The frame round a robot's chest screen. It must come off forward for service, and no screw may show.

Datum: the top edge of the chest's flat, which leans back 22 degrees.
- Chest wall: 2.4 mm thick, with two 16 mm holes 23.5 mm down the slope, 120 mm to each side. The whole front can slide 7 mm up the slope; a lock lower down, on another part, holds it there.
- Screen: its middle is 137 mm down the slope and 34.6 mm out from the wall, and it leans back 8 degrees more than the flat. Glass 308 x 190 x 2 mm, body 298 x 176 x 14 mm behind it, M4 threads on a 75 mm square, 1.1 kg.
- Four microphones, 32 mm apart, 116 mm above the screen's middle.
- The lower panel is joined on 93 mm below the screen's middle.
- The shoulder cover's lower edge is level and lies 0.3 mm above the datum, so the frame must end level at the datum's height.

Fingers press with 30 N. It is in plain view. Fifty a year.

Hooks, ledges and a wedge-shaped room behind a smooth face would need a costly mould. At 50 a year I print it in PA12, 3 mm thick, then fill and paint it.

The glass lies in a recess 2.1 mm deep, on a ledge round the body's opening, so a finger's press goes into the frame. Two bars, 14 mm wide and 4 mm thick, cross behind the screen and take its M4 screws.

Two mushroom-shaped hooks have 15 mm heads, which enter the 16 mm holes. Sliding up brings their stems within 0.7 mm of the holes' upper edges and the heads behind the wall.

The hooks need 0.4 mm of play to slide, and that would rattle. Beside each one, a 20 mm disc stands 2.8 mm off the wall as the seat for a 4 mm foam pad, which is squeezed by 1.2 mm.

Four 3.5 mm holes serve the microphones. The front edges at the two sides are rounded to 5 mm.

The part in build123d (millimetres):

```python
"""Upper fascia. Its origin is the middle of the datum edge, but 0.4 mm in front of the chest wall's face; y runs up the slope, z to the visitor."""

import math
from functools import cache
from build123d import *

BOND = 0.1  # glue line under ribs and bezels
SNUG = 0.03  # between the hooks' heads and the back of the chest wall
PRINT_WALL = 2.5  # sintered nylon covers
CHEST_LOW, CHEST_TOP = 828, 1257
CHEST_WALL = 2.8
KIOSK_Y, KIOSK_TILT = -72, 22  # the flat that carries the fascia: its top edge, and how it leans back
KIOSK = Plane(Pos(0, KIOSK_Y, CHEST_TOP) * Rot(90 - KIOSK_TILT, 0, 0))  # y runs up the slope, z to the visitor


def sin(degrees):
    return math.sin(math.radians(degrees))


def cos(degrees):
    return math.cos(math.radians(degrees))


def block(x0, x1, y0, y1, z0, z1, on=Plane.XY):
    """A box between those coordinates of a plane."""
    return Solid.make_box(abs(x1 - x0), abs(y1 - y0), abs(z1 - z0), Plane(on.from_local_coords((min(x0, x1), min(y0, y1), min(z0, z1))), on.x_dir, on.z_dir))


def rod(d, z0, z1, on=Plane.XY, x=0, y=0):
    """A cylinder along the z of a plane."""
    return Solid.make_cylinder(d / 2, abs(z1 - z0), Plane(on.from_local_coords((x, y, min(z0, z1))), on.x_dir, on.z_dir))


def slab(width, height, radius, z0, z1, on=Plane.XY, x=0, y=0):
    """A prism with round corners along the z of a plane."""
    with BuildPart(mode=Mode.PRIVATE) as prism:
        with BuildSketch(Plane(on.from_local_coords((x, y, min(z0, z1))), on.x_dir, on.z_dir)):
            SlotOverall(width, height) if 2 * radius >= height else RectangleRounded(width, height, radius)
        extrude(amount=abs(z1 - z0))
    return prism.part.solid()


def grid(wide, high, x=0, y=0):
    """The four corners of a hole pattern."""
    return [(x + i * wide / 2, y + k * high / 2) for k in (-1, 1) for i in (-1, 1)]


def pair(apart, y=0, x=0):
    return [(x - apart / 2, y), (x + apart / 2, y)]


FASCIA_HALF, FASCIA_TOP_HALF, FASCIA_CORNER, FASCIA_EDGE = 166, 160, 42, 5
SCREEN_Y, SCREEN_Z, SCREEN_TILT = -155, 1143, 30
SCREEN = Plane(Pos(0, SCREEN_Y, SCREEN_Z) * Rot(90 - SCREEN_TILT, 0, 0))
FASCIA_FLAT, FASCIA_RADIUS, FASCIA_LONG = 105, 452, 469  # flat below the screen's middle, curve, length down the slope
FASCIA_WALL, FASCIA_BOW = 3, 6  # its lower edge bows down in the middle
PANEL_TILT = 16  # of the face at the printer and the readers


def fascia_point(lean, depth=0):
    """(y, z) on the fascia's curve, where it leans back by that angle."""
    centre = SCREEN.from_local_coords((0, -FASCIA_FLAT, -FASCIA_RADIUS))
    return centre.Y - (FASCIA_RADIUS - depth) * cos(lean), centre.Z + (FASCIA_RADIUS - depth) * sin(lean)


PANEL = Plane(Pos(0, *fascia_point(PANEL_TILT)) * Rot(90 - PANEL_TILT, 0, 0))


@cache
def fascia_profile(depth=0):
    """All that lies behind the fascia's face, or more than that depth behind it."""
    top = SCREEN.from_local_coords((0, 170, -depth))
    arc = [fascia_point(lean, depth) for lean in (SCREEN_TILT, PANEL_TILT, -6)]
    with BuildPart(mode=Mode.PRIVATE) as profile:
        with BuildSketch(Plane.YZ):
            with BuildLine():
                ThreePointArc(*arc)
                Polyline(arc[2], (0, arc[2][1]), (0, top.Z), (top.Y, top.Z), arc[0])
            make_face()
        extrude(amount=200, both=True)
    return profile.part


@cache
def fascia_body(depth=0):
    with BuildPart(mode=Mode.PRIVATE) as body:
        with BuildSketch(KIOSK.offset(-1 if depth else 0)) as outline:
            side = [(FASCIA_TOP_HALF - depth, 20), (FASCIA_HALF - depth, -260), (FASCIA_HALF - depth, depth - FASCIA_LONG + FASCIA_BOW)]
            with BuildLine():
                rim = Polyline(*side[::-1], *[(-x, y) for x, y in side])
                ThreePointArc(rim @ 1, (0, depth - FASCIA_LONG), rim @ 0)
            make_face()
            fillet(outline.vertices().group_by(Axis.Y)[1], 3000)
            fillet(outline.vertices().group_by(Axis.Y)[0], FASCIA_CORNER - depth)
        extrude(amount=80, dir=KIOSK.z_dir)
        add(fascia_profile(depth), mode=Mode.INTERSECT)
        front = [face for face in body.faces() if face.normal_at().dot(KIOSK.z_dir) > 0.8]
        fillet([edge for face in front for edge in face.edges() if edge.center().Z < CHEST_TOP and (abs(edge.center().X) > 1 or edge.center().Z < CHEST_LOW + 20)], FASCIA_EDGE - depth)
    return body.part & block(-200, 200, -300, 0, 700, CHEST_TOP - depth)


CLEAR = {2: 2.4, 3: 3.4, 4: 4.5, 5: 5.5, 6: 6.6, 8: 9}  # clearance holes
PILOT = {2.9: 2.2, 3.5: 2.7}  # for thread-forming screws
LEAD_IN = 0.5


def turned(outside, inside=()):
    """The half section of a turned piece. Steps are (diameter, length) up from z = 0; every edge that stands out has a lead-in."""
    def wall(sizes, way):
        z, points = 0, []
        for k, (d, length) in enumerate(sizes):
            before, after = (sizes[i][0] if 0 <= i < len(sizes) else None for i in (k - 1, k + 1))
            edge = [LEAD_IN * (other is None or way * (d - other) > 3 * LEAD_IN) for other in (before, after)]
            points += [(d / 2 - way * edge[0], z), (d / 2, z + edge[0]), (d / 2, z + length - edge[1]), (d / 2 - way * edge[1], z + length)]
            z += length
        return list(dict.fromkeys(points))
    outer = wall(outside, 1)
    return outer, wall(inside, -1) if inside else [(0, 0), (0, outer[-1][1])]


def revolved(outside, inside=()):
    outer, inner = turned(outside, inside)
    with BuildPart(mode=Mode.PRIVATE) as piece:
        with BuildSketch(Plane.XZ):
            Polygon(*outer, *inner[::-1], align=None)
        revolve(axis=Axis.Z)
    return piece.part


def cut(*solids):
    """Takes solids, and lists of them, out of the piece in hand."""
    add([one for item in solids for one in (item if isinstance(item, list) else [item])], mode=Mode.SUBTRACT)


FASCIA_HOOKS, HOOK_HOLE, HOOK_SLIDE = [*pair(240, -20), *pair(280, -258), *pair(230, -440)], 16, 7  # the fascia hooks in, slides up, and is locked from below
KIOSK_FACED, FASCIA_PAD, PAD_SQUEEZE = 0.4, (20, 4), 1.2
FASCIA_PADS, PAD_SEAT = [(x - math.copysign(24, x), y) for x, y in FASCIA_HOOKS], FASCIA_PAD[1] - PAD_SQUEEZE - KIOSK_FACED
PAD_T = 2.5
BOSS_D = 9
GLASS = (308, 190)
GLASS_T = 2
SCREEN_BODY = (298, 176, 14)
VESA = grid(75, 75)
MIC_Y, MIC_PITCH, MIC_D = 116, 32, 3.5
MICS = [(k * MIC_PITCH, MIC_Y) for k in (-1.5, -0.5, 0.5, 1.5)]
PRINTER_X = -91
PRINTER_DOOR = (136, 96)
PRINTER, PRINTER_SCREWS, UNIT_SET = (112, 76, 88), grid(90, 112, PRINTER_X), 18
DOOR_MAGNETS, DOOR_RUN_OUT = pair(PRINTER_DOOR[0] - 11, 0, PRINTER_X), 10
READER_X, READER_PAD, READER_PAD_Y, READER_PAD_DEEP = 80, (69, 88), 2, 2
CARD_SLOT, CARD_Y = (58, 3.5), -48  # for an ISO 7810 ID-1 card
ID_READER_SCREWS, CARD_READER_SCREWS = pair(96, 14, READER_X), pair(96, CARD_Y, READER_X)
FASCIA_JOINT = -GLASS[1] / 2 + 2  # too long for the printer, it is bonded from two pieces along the screen's lower edge
FASCIA_LOCK = Plane(KIOSK.location * Pos(0, -FASCIA_LONG, 12) * Rot(90, 0, 0))  # the screw under its lower edge


def fascia_layer(outer, inner, within):
    return (fascia_profile(outer) & within) - fascia_profile(inner)


def printer_prism(margin):
    """The door runs out over the fascia's left edge."""
    return slab(PRINTER_DOOR[0] + 2 * (margin + DOOR_RUN_OUT), PRINTER_DOOR[1] + 2 * margin, 3, -20, 5, PANEL, PRINTER_X - DOOR_RUN_OUT)


@cache
def whole_fascia():
    with BuildPart(mode=Mode.PRIVATE) as fascia:
        add(fascia_body())
        cut(fascia_body(FASCIA_WALL))
        behind = GLASS_T + SCREEN_BODY[2]
        inside = [block(-170, 170, FASCIA_JOINT - 8, GLASS[1] / 2 + 3, -8, -1, SCREEN),  # the rebate's backing
                  *[block(-170, 170, y - 7, y + 7, -behind - 4, -1, SCREEN) for y in (VESA[0][1], VESA[3][1])],
                  fascia_layer(1, 7, printer_prism(3)), fascia_layer(1, READER_PAD_DEEP + PRINT_WALL, slab(READER_PAD[0] + 8, READER_PAD[1] + 30, 3, -20, 5, PANEL, READER_X, -8)),
                  *[rod(BOSS_D + 2, 0, 70, KIOSK, *point) for point in FASCIA_HOOKS],
                  *[rod(d, PAD_SEAT, top, KIOSK, *point) for d, top in ((BOSS_D, 70), (FASCIA_PAD[0], PAD_SEAT + PAD_T)) for point in FASCIA_PADS],
                  *[rod(BOSS_D, -UNIT_SET, 0, PANEL, *point) for point in (*PRINTER_SCREWS, *ID_READER_SCREWS, *CARD_READER_SCREWS)]]
        room = fascia_body(1) & block(-200, 200, -500, 50, 0, 100, KIOSK)
        add([solid for feature in inside for solid in (room & feature).solids()])
        add(slab(CARD_SLOT[0] + 4, 2.4, 1.2, -5, 1.5, PANEL, READER_X, CARD_Y + 4.2))  # the ledge that a card rests on
        add([rod(4, -2, 1, PANEL, *point) for point in pair(READER_PAD[0] + 7, READER_PAD_Y, READER_X)])
        for x, y in FASCIA_HOOKS:
            add([rod(HOOK_HOLE - HOOK_SLIDE - 1.4, -CHEST_WALL - 2, 1, KIOSK, x, y), revolved([(HOOK_HOLE - 1, 4)]).moved(KIOSK.location * Pos(x, y + HOOK_SLIDE / 2, -CHEST_WALL - SNUG - 4))])
        cut(slab(GLASS[0] + 1, GLASS[1] + 0.6, 3.5, -GLASS_T - BOND, 1, SCREEN), slab(SCREEN_BODY[0] + 1, SCREEN_BODY[1] + 1, 2, -behind, 0, SCREEN))
        cut(fascia_layer(-1, FASCIA_WALL, printer_prism(0.4)), slab(PRINTER[0] + 2, PRINTER_DOOR[1] - 10, 3, -20, 5, PANEL, PRINTER_X),
            fascia_layer(-1, READER_PAD_DEEP, slab(*READER_PAD, 3, -20, 5, PANEL, READER_X, READER_PAD_Y)))
        cut(slab(*CARD_SLOT, 1.5, -12, 5, PANEL, READER_X, CARD_Y), [rod(MIC_D, -4, 1, SCREEN, *point) for point in MICS],
            [rod(CLEAR[4], -behind - 4, -behind, SCREEN, *point) for point in VESA], rod(4, -FASCIA_WALL - 1, 1, FASCIA_LOCK),
            [rod(PILOT[2.9], -UNIT_SET, -UNIT_SET + 10, PANEL, *point) for point in (*PRINTER_SCREWS, *ID_READER_SCREWS, *CARD_READER_SCREWS)],
            [rod(6.1, -FASCIA_WALL - 2.05, 0, PANEL, *point) for point in DOOR_MAGNETS])
    return fascia.part


with BuildPart() as bezel:
    add((whole_fascia() & block(-200, 200, FASCIA_JOINT + BOND, 300, -150, 10, SCREEN)).moved(KIOSK.location.inverse()))

result = bezel.part
```
